The mains units and the control board of a rotary evaporator sit on this part, inside the lifting column. It is wired on the bench and slid in from behind. Heights are from the base's deck.

- The column's rear opening is 138 mm wide. A guard's side walls stand 135 mm apart inside.
- The column's rear cover moves, and its lower edge comes down to 82 mm. Mains inlet and bath socket must stay reachable below it.
- Lifting parts come within 48 mm of the rear cover's plane in the middle, up to ±27 mm from the centre. Further out, up to ±64 mm, they stay 73 mm from it. But on the left the motor's cable loop and a hoist rope move too, out to the guard's wall and within 49 mm of that plane. A fixed tie crosses 397 mm up.
- Carry a snap-in C14 inlet (27.5 x 47.5 mm), an M20 socket, a supply (holes 62 x 74 mm), a relay (holes 47.6 mm apart, about 7 W of heat) and a board (holes 104 x 60 mm).
- Tape sensor wires apart from mains wires. A cable clip on the guard's left wall reaches to 35 mm from the rear cover's plane.
- The deck has three tapped M4 holes, 45 mm apart, 5 mm behind the rear cover's plane. Each side wall of the guard has a 4 mm screw hole, 47 mm up and 21 mm in front of that plane.
- Earth it. 3,000 a year.

Everything hangs on one upright wall, so its units can be wired together on the bench. I cut and bend it from 1.5 mm galvanised steel, which needs no paint and gives bare metal for the earth studs.

It is 134.4 mm wide, so it passes the opening with 1.8 mm each side. Between the guard's walls it has 0.6 mm of play, because each of the two bent sheets may be 0.3 mm out; at the full 135 mm they could jam by 0.6 mm. A screw on each side then draws the guard's wall against it. It ends 364 mm above the deck, under the tie. Inlet and socket sit at the bottom, where the rear cover never reaches.

The relay is bolted flat to the wall, which spreads its heat. Both faces give 2 x 0.134 x 0.359 = 0.096 m². At 5 W/m²K, for bare galvanised steel in still air, 7 W warms them by 15 K on average. The supply's own heat comes on top. It will be hotter at the relay, which is to be tested. Nine slots let air through.

The right side reaches 65.5 mm forward, so sensor and mains wires can be taped to it apart from each other. The left side is only 23.5 mm deep and leaves the guard's cable clip free.

A foot bent to the rear takes three M4 screws, reached from behind.

The part in build123d (millimetres):

```python
"""Chassis. z = 0 is the bench, 48 mm below the deck; y runs to the rear, and the rear cover's plane is y = 207."""

from math import radians, tan
from build123d import *

UP = (0, 0, 1)
CUT = Mode.SUBTRACT
PITCH = {3: 0.5, 4: 0.7, 5: 0.8, 6: 1}


def slope(length, angle):
    return length * tan(radians(angle))


def grid(xs, ys):
    return [(x, y) for x in xs for y in ys]


def front(y):
    """The upright plane at depth y, facing the user."""
    return Plane.XZ.offset(-y)


def facing(point, way):
    return Plane(origin=point, z_dir=way).location


def hole(at, along, d, depth, **finish):
    """A drilled hole; its finish is tap, ream or countersink."""
    return {"at": tuple(at), "along": tuple(along), "d": d, "depth": depth, **finish}


BASE_BACK = 220
DECK = 48
CHASSIS_X = 67.2  # leaves 0.3 mm to each of the guard's walls
CHASSIS_Y = 200
CHASSIS_FRONTS = (178, 136)
CHASSIS_TOP = 412
CHASSIS_T = 1.5
CHASSIS_SCREWS = grid((-45, 0, 45), (212,))
SIDE_SCREW = (186, 95)
INLET_AT, SOCKET_AT, BOND_AT, SUPPLY_AT, RELAY_AT, CONTROL_AT = (-36, 94), (36, 90), (0, 120), (-23, 235), (41.5, 215), (0, 352)
SUPPLY_HOLES, RELAY_HOLES, CONTROL_HOLES = grid((-31, 31), (-37, 37)), grid((0,), (-23.8, 23.8)), grid((-52, 52), (-30, 30))
LOOP_BOND = (-50, 402)


def outline(points):
    """A face through points: (x, y, R) rounds that corner, (x, y, xm, ym) arrives by an arc through (xm, ym)."""
    with BuildSketch(mode=Mode.PRIVATE) as sketch:
        with BuildLine():
            for a, b in zip(points, points[1:] + points[:1]):
                ThreePointArc(a[:2], b[2:], b[:2]) if len(b) == 4 else Line(a[:2], b[:2])
        make_face()
        for x, y, radius in (p for p in points if len(p) == 3):
            fillet(sketch.vertices().sort_by_distance((x, y, 0))[0], radius)
    face = sketch.sketch.face()
    return face if face.normal_at().Z > 0 else -face


def rect(x0, x1, y0, y1, *radius):
    return [(x0, y0, *radius), (x1, y0, *radius), (x1, y1, *radius), (x0, y1, *radius)]


def oblong(w, h, *radius, at=(0, 0)):
    return rect(at[0] - w / 2, at[0] + w / 2, at[1] - h / 2, at[1] + h / 2, *radius)


def prism(shape, z0, z1, taper=0, plane=Plane.XY, mode=Mode.ADD):
    face = plane.offset(z0) * (outline(shape) if isinstance(shape, list) else shape)
    extrude(face if z1 > z0 else -face, abs(z1 - z0), taper=taper, mode=mode)


def posts(points, d, z0, z1, taper=0, plane=Plane.XY, mode=Mode.ADD):
    """Round bosses of diameter d at z0, narrowing by their draft toward z1."""
    h = abs(z1 - z0)
    post = Solid.make_cone(d / 2, d / 2 - slope(h, taper), h) if taper else Solid.make_cylinder(d / 2, h)
    add([facing(plane.from_local_coords((x, y, z0)), plane.z_dir * (z1 - z0)) * post for x, y in points], mode=mode)


def bores(points, d, z0, z1, taper=0, plane=Plane.XY):
    posts(points, d, z0, z1, taper, plane, CUT)


def hole_room(at, along, d, depth, tap=False, ream=False, countersink=0):
    r = d / 2
    profile = [(0, -0.5), (r, -0.5), (r, depth)]
    if countersink:
        profile[1:2] = [(countersink / 2 + 0.5, -0.5), (r, countersink / 2 - r)]
    if tap:
        r -= PITCH[d] / 2
        profile += [(r, depth), (r, depth + 3 * PITCH[d])]
    profile.append((0, profile[-1][1] + 0.6 * r))
    return facing(at, along) * Solid.revolve(Plane.XZ * Face(Wire.make_polygon(profile)), 360, Axis.Z)


def drilled(holes):
    if holes:
        add([hole_room(**h) for h in holes], mode=CUT)


def strip(path, t, radii):
    """The section of a bent sheet: it lies to the left of its path, with these inside radii."""
    points, near, far = [Vector(*p) for p in path], [], []
    ways = [(b - a).normalized() for a, b in zip(points, points[1:])]
    for p, a, b, r in zip(points, ways[:1] + ways, ways + ways[-1:], [0, *radii, 0]):
        q, left = p + Vector(UP).cross(a + b) * t / (1 + a.dot(b)), a.cross(b).Z > 0
        near.append((p.X, p.Y, r + t * left) if r else (p.X, p.Y))
        far.append((q.X, q.Y, r + t * (not left)) if r else (q.X, q.Y))
    return near + far[::-1]


def on_wall(at, points):
    return [(at[0] + x, at[1] + y) for x, y in points]


CHASSIS_HOLES = [hole((side * CHASSIS_X, *SIDE_SCREW), (-side, 0, 0), 2.7, 3) for side in (-1, 1)]
RELAY_STUDS, SUPPLY_SCREWS = on_wall(RELAY_AT, RELAY_HOLES), on_wall(SUPPLY_AT, SUPPLY_HOLES)


def chassis_blank():
    back, t, wall = CHASSIS_Y + CHASSIS_T, CHASSIS_T, front(CHASSIS_Y)
    with BuildPart() as chassis:
        prism(strip([(CHASSIS_X, CHASSIS_FRONTS[1]), (CHASSIS_X, back), (-CHASSIS_X, back), (-CHASSIS_X, CHASSIS_FRONTS[0])], t, [t, t]), DECK + 5, CHASSIS_TOP)
        prism(strip([(CHASSIS_Y, DECK + 10), (CHASSIS_Y, DECK), (BASE_BACK - 2, DECK)], t, [t]), -56, 56, plane=Plane.YZ)
        bores(CHASSIS_SCREWS, 4.5, DECK, DECK + t)
        prism(oblong(27.5, 47.5, at=INLET_AT), 0, -t, plane=wall, mode=CUT)  # snap-in C14 inlet
        for points, d in (([SOCKET_AT], 20.3), ([BOND_AT, LOOP_BOND, *RELAY_STUDS], 4), (SUPPLY_SCREWS, 3.4), (on_wall(CONTROL_AT, CONTROL_HOLES), 4.2)):
            bores(points, d, 0, -t, plane=wall)
        for x in range(-48, 49, 12):  # vents
            prism(oblong(3, 18, 1, at=(x, 150)), 0, -t, plane=wall, mode=CUT)
    return chassis.part


with BuildPart() as chassis:
    add(chassis_blank())
    drilled(CHASSIS_HOLES)

result = chassis.part
```
